- Sets the length of a push rod in a pallet truck's fork, to level the fork, with both ends of the rod still pinned.
- Distances run along the rod from the pin in its eye, in mm.
- The eye ends in a right-handed M20 x 1.5 stud, threaded from 23 to 85.
- The rod begins at 121 and is tapped M20 x 1.5, 36 deep. The hand of that thread is still open.
- Each thread gets a locknut 10 thick.
- Neither eye nor rod can turn. The fitter reaches in from under the raised fork with a spanner.
- Push: 37 kN at the rated load, 53 kN at most. Damp floors, no cleaning.
- A change of 0.5 mm moves the fork's tip by 2.
- 600 a year.

As neither end can turn, the piece between them must, and change the length as it does. That makes it a turnbuckle: right-handed on the eye's stud, left-handed in the rod. Both pitches add up to 3 mm a turn, so one flat of a hexagon is 0.5 mm, or 2 at the tip.

The body is hexagon bar, 30 across flats and 48 long, tapped 36 deep. The eye's stud engages by 30 and has 6 left to travel. The other end is an M20 stud 46 long, which engages the rod by 28. Between shoulder and locknut 8 remain free.

The weakest section is the thread relief, Ø17.6: 53 kN / 243 mm² = 218 MPa. Heat-treated 42CrMo4 carries that with a wide margin, and its flats stand up to spanners. The bar is sawn, turned and threaded, then zinc plated against damp.

The model, in CadQuery:

```python
"""Rod adjuster. A turnbuckle, right-handed on the eye and left-handed in the push rod. It is turned from under the raised fork with all pins in place; a sixth of a turn moves the fork's tip by 2."""

import math
import cadquery as cq

EYE_NECK = (20, 23)
ADJUSTER_Z = (55, 103, 149)
ADJUSTER_HEX = 30
ROD_TAPPED = 36


def rod_stud(root, tip):
    """The profile of an M20 x 1.5 stud with its relief."""
    thread, neck = root + EYE_NECK[1] - EYE_NECK[0], 8.8
    return [(neck, root), (neck, thread), (10, thread), (10, tip - 1.2), (neck, tip), (0, tip)]


mouth, shoulder, tip = ADJUSTER_Z
hexagon = (
    cq.Workplane("XY", origin=(0, 0, mouth))
    .polygon(6, ADJUSTER_HEX / math.cos(math.radians(30)))
    .extrude(shoulder - mouth)
)
stud = (
    cq.Workplane("XZ")
    .polyline([(0, shoulder), *rod_stud(shoulder, tip)])
    .close()
    .revolve(360, (0, 0), (0, 1))
)
tapped = cq.Workplane("XY", origin=(0, 0, mouth)).circle(20 / 2).extrude(ROD_TAPPED)
adjuster = hexagon.union(stud).cut(tapped)

result = adjuster
```
